We need the piece that spaces the strings where they leave a bass's fingerboard. It sits on a flat strip of the neck, 44 mm wide and 5 mm long, between the fingerboard's end and the point where the head drops away at 11°. The truss rod's channel, 7.4 mm wide and open at the top, runs lengthwise through the middle of the strip.

Take heights from the strip and sideways positions from the centre line, treble side positive. The line of the fret tops is 8.2 mm high in the middle and follows a 430 mm radius. Each string's underside must pass 0.4 mm above that line at the fingerboard end, which is where its sounding length starts.

| String | mm across | Position |
|---|---|---|
| B | 3.3 | −17 |
| E | 2.7 | −7.5 |
| A | 2.2 | 1.5 |
| D | 1.7 | 10 |
| G | 1.1 | 18 |

Each string pulls 190 N and bends down 8 to 11° toward the head, so it presses with up to about 36 N. It slides a little at every tuning. Make 6,000 a year.

Wound strings saw at their slots, and 6,000 identical sets of slots are worth a mould. I choose PPS with 40% glass, which is hard and stiff.

The slots are 0.1 mm wider than their strings, with round bottoms. They fall 5.5° toward the head, so each string bears on the front edge and its length starts there. The strings' own 8 to 11° are steeper, so each also lies on its slot's floor and bends again at the rear. The top follows the 430 mm radius at 10.2 mm in the middle. That makes the slots about 1.6 mm deep at the front edge, half the thickness of the B string. A 2 mm round eases the rear top edge.

A solid block would sink as it cools. Two pockets from below, 19 × 2 mm and 5.5 mm deep, leave walls of about 1.5 mm at front and back and 2 mm at the ends and middle. More than 2 mm remains under the slots. The middle wall stands over the truss rod's channel, which the nut bridges. Between the slots the top stays solid, about 4.7 mm high and 4.8 mm thick, and can still sink a little; no string bears there. The sides have 0.6° of draft.

CAD program (CadQuery, mm):

```python
"""Nut."""

import cadquery as cq

GAUGES = (3.3, 2.7, 2.2, 1.7, 1.1)
NUT_X = (-17, -7.5, 1.5, 10, 18)
NUT_ACTION = 0.4
NUT_W = 44
NECK_FACE = 2
BOARD_T, BOARD_R = 7, 430
CROWN = NECK_FACE + BOARD_T
FRET_H = 1.2
NUT_T, NUT_H = 5, 10.2
HEAD_ANGLE = 11


def fret_top(x):
    return CROWN + FRET_H - x * x / (2 * BOARD_R)


crown = (
    cq.Workplane("XZ")
    .center(0, NUT_H - BOARD_R)
    .circle(BOARD_R)
    .extrude(NUT_T, both=True)
)
nut = (
    cq.Workplane("XY")
    .rect(NUT_W, NUT_T)
    .extrude(NUT_H + 1, taper=0.6)
    .intersect(crown)
    .faces(">Z")
    .edges(">Y")
    .fillet(2)
)

for x, gauge in zip(NUT_X, GAUGES):  # the slots fall toward the head, so the string leaves from the front edge
    slot = (
        cq.Workplane("XY", origin=(x, -NUT_T / 2, fret_top(x) + NUT_ACTION - NECK_FACE))
        .transformed(rotate=(90 - HEAD_ANGLE / 2, 0, 0))
        .center(0, 4)
        .slot2D(8, gauge + 0.1, 90)
        .extrude(2 * NUT_T, both=True)
    )
    nut = nut.cut(slot)

# cored from below
core = (
    cq.Workplane("XY")
    .rarray(NUT_W / 2 - 1, 1, 2, 1)
    .slot2D(NUT_W / 2 - 3, 2)
    .extrude(5.5, taper=1)
)
nut = nut.cut(core)

result = nut
```
